Background: under each of a spraying drone's motors hangs a speed controller. It needs a cover against spray, sun and knocks.

Datum: motor axis and arm axis; x outward, z up.
- Motor mount above: from x = -45.8 to 41.8, 61.6 mm wide, rim underside at z = 8.5. M3 threads at x = -9, y = ±26.5.
- Arm tube: 27 mm, entering from -x and ending at x = -17. A rubber collar 33 mm across, outside the cover's end, is to seal round it.
- Capacitors reach down to z = -5.
- On two arms, a nozzle holder reaches down to z = -19.7, and a 17 mm spigot goes on down along the motor axis.
- The controller's lamp must be seen from outboard, through a separate lens 15 mm wide.
- Water must not collect.
- One version for all arms; 3,600 a year.

At 3,600 a year, with bosses and openings in one thin shell, this is an injection moulding. ASA stands sunlight. The wall is 1.8 mm, thinning to 1.4 mm at the foot of the inner end, and the outside is 92 x 66 x 37 mm.

Everything is shaped to leave a plain two-part mould. The tub narrows all the way from its open top to its floor. The tube's slot is open at the top, so the cover rises into place from below. But the slot's upper corners reach past the 33 mm collar, and on each side a gap about 7 mm wide and 7 mm high stays open to spray. From above, a strip 2.2 mm wide is open too, across the slot between the collar and the mount's end. The slot has to let the tube through, so the cover can't close these gaps itself. The collar's designer is asked for a collar 44 mm across, with a tongue that fills the slot above the tube as far as the mount, at x = -45.8. The corners lie 20.8 mm from the tube's axis, so this collar laps them by 1.2 mm. Until it is fitted, the gaps stay open. The lens window lies in the sloping outer end, where the mould's halves can form it without a slide.

Two bosses rise to the mount's rim at z = 8.5 and merge into the side walls. Each has a deep well for the screw head, with 2.5 mm of plastic under it. The floor's inside is at z = -20.2, half a millimetre below the nozzle holder. A 17.8 mm hole in it passes the spigot on two arms and drains the pod on the others. On the two arms with a spigot, only a ring 0.4 mm wide is left, in which water and dried spray can stand. So the floor has a second drain: a 6 mm hole at x = 20, y = 0, outboard of the nozzle holder, which ends at x = 11. A film can stay in the half-millimetre gap under the holder until it dries. Hollow corners are rounded.

The part in CadQuery (millimetres):

```python
"""Pod."""

import math
import cadquery as cq

CORNER_R, WELL_R = 1, 0.25  # in the mouldings' hollow corners, and at the floors of their screw wells
OUTER_D = 27
POD_WALL, POD_TOP, POD_CREASE, POD_BOTTOM = 1.8, 15, -3, -22
POD_PLAN = ((44, 16), (27, 33), (-14, 33), (-48, 26))
POD_FLOOR = ((29, 8), (20, 20), (-12, 20), (-42, 15))
POD_SCREWS, POD_ROOT_R = ((-9, 26.5), (-9, -26.5)), 0.8
LENS_W = 15
LENS_X = (32.5, 38.5)
WELL_Z = 8.5
ADAPTER_D = 17
DRAIN_D, DRAIN_AT = 6, (20, 0)  # outboard of the nozzle's holder, which ends at x = 11


def tan(a):
    return math.tan(math.radians(a))


def corners(x, y):
    return [(x, y), (-x, y), (-x, -y), (x, -y)]


def both_sides(half):
    """A closed outline from its half at y > 0."""
    return [*half, *[(x, -y) for x, y in reversed(half)]]


def inset(points, by):
    """The corners of an anticlockwise outline, with its sides moved inward."""
    out = []
    for a, b, c in zip(points[-1:] + points[:-1], points, points[1:] + points[:1]):
        u = (cq.Vector(*b) - cq.Vector(*a)).normalized()
        v = (cq.Vector(*c) - cq.Vector(*b)).normalized()
        way = (cq.Vector(-u.y, u.x) + cq.Vector(-v.y, v.x)) * (by / (1 + u.dot(v)))
        out.append((b[0] + way.x, b[1] + way.y))
    return out


def rounded(plane, points, r=0):
    """A wire through corners (u, v) or (u, v, radius); r is the radius of those that name none."""
    ends = []
    for a, b, c in zip(points[-1:] + points[:-1], points, points[1:] + points[:1]):
        at, radius = cq.Vector(*b[:2]), b[2] if len(b) > 2 else r
        u, v = (cq.Vector(*a[:2]) - at).normalized(), (cq.Vector(*c[:2]) - at).normalized()
        half = u.getAngle(v) / 2
        back = radius / math.tan(half)
        middle = at + (u + v).normalized() * (radius / math.sin(half) - radius)
        ends.append((at + u * back, middle, at + v * back, radius))
    outline = plane.moveTo(ends[0][0].x, ends[0][0].y)
    for (_, middle, end, radius), (following, *_) in zip(ends, ends[1:] + ends[:1]):
        if radius:
            outline = outline.threePointArc((middle.x, middle.y), (end.x, end.y))
        if (following - end).Length > 1e-5:
            outline = outline.lineTo(following.x, following.y)
    return outline.wire()


def level(z):
    return cq.Workplane("XY", origin=(0, 0, z))


def lofted(*sections):
    """A body with straight sides between its sections."""
    return cq.Workplane(obj=cq.Solid.makeLoft([s.val() for s in sections], True))


def pin(d, z0, z1, at=(0, 0), draft=0):
    """A round pin, d across at z0, which narrows down toward z1 by its draft."""
    h = z0 - z1
    return cq.Workplane(obj=cq.Solid.makeCone(
        d / 2, d / 2 - h * tan(draft), h, cq.Vector(*at, z0), cq.Vector(0, 0, -1)))


def pod_body(wall=0.0):
    plan, floor = both_sides(POD_PLAN), both_sides(POD_FLOOR)
    over = 2 if wall else 0
    crease = POD_CREASE + 0.3 * wall
    body = lofted(
        rounded(level(POD_TOP + over), inset(plan, wall - over * 0.04), 12 - wall),
        rounded(level(crease), inset(plan, wall + 0.7), 11.3 - wall),
        rounded(level(POD_BOTTOM + wall), inset(floor, 0.5 * wall), 8 - 0.5 * wall),
    )
    if wall:
        body = body.edges("<Z").fillet(CORNER_R)
        body = body.edges().filter(lambda e: abs(e.Center().z - crease) < 1e-3).fillet(3 * CORNER_R)
    return body


def lens_window():
    """A rounded opening, which widens downward by its draft."""
    w, z0, z1 = LENS_X[1] - LENS_X[0], -4, -24
    more = (z0 - z1) * tan(1)
    return lofted(
        rounded(level(z0), corners(w / 2, LENS_W / 2), 2),
        rounded(level(z1), corners(w / 2 + more, LENS_W / 2 + more), 2 + more),
    ).translate((sum(LENS_X) / 2, 0, 0))


def pod_bosses():
    def foot(z, more):
        return rounded(level(z), [(-4.8 - more, -4.8 - more, 4.7 + more), (4.8 + more, -4.8 - more, 4.7 + more),
                                  (4.8 + more, 12), (-4.8 - more, 12)])
    boss = lofted(foot(WELL_Z, 0), foot(POD_BOTTOM, 0.4))
    return [boss.rotate((0, 0, 0), (0, 0, 1), 0 if y > 0 else 180).translate((x, y, 0)) for x, y in POD_SCREWS]


def pod_holes():
    well = rounded(
        cq.Workplane("XZ"),
        [(0, WELL_Z + 1), (1.7, WELL_Z + 1), (1.7, WELL_Z - 2.5), (3.1, WELL_Z - 2.5, WELL_R), (3.45, -24), (0, -24)],
    ).revolve(360, (0, 0, 0), (0, 1, 0))
    return [*[well.translate((x, y, 0)) for x, y in POD_SCREWS],
            pin(ADAPTER_D + 0.8, POD_BOTTOM + POD_WALL + 0.5, POD_BOTTOM - 1, draft=-1),  # passes the nozzle's holder, or drains the pod
            pin(DRAIN_D, POD_BOTTOM + POD_WALL + 0.5, POD_BOTTOM - 1, DRAIN_AT, -1)]  # drains it where the holder's spigot fills the first hole


def pod_notch():
    r = OUTER_D / 2 + 0.3
    return rounded(
        cq.Workplane("YZ", origin=(-52, 0, 0)),
        [(-r, -r, r - 0.3), (r, -r, r - 0.3), (r + 0.6, 18), (-r - 0.6, 18)],
    ).extrude(13)


def pod_room():
    """The shell's room less its bosses, whose roots are rounded up to a height."""
    room, bosses = pod_body(POD_WALL), pod_bosses()
    old_edges = cq.Compound.makeCompound([e for body in (room, *bosses) for e in body.edges().vals()])
    for boss in bosses:
        room = room.cut(boss)

    def at_root(edge):
        middle = edge.positionAt(0.5)
        if middle.z >= WELL_Z - 1:  # the mount lies on the bosses, close to the wall
            return False
        return cq.Vertex.makeVertex(*middle.toTuple()).distance(old_edges) > 1e-4

    return room.edges().filter(at_root).fillet(POD_ROOT_R)


pod = pod_body().cut(pod_room())
for opening in [*pod_holes(), lens_window(), pod_notch()]:
    pod = pod.cut(opening)

result = pod
```
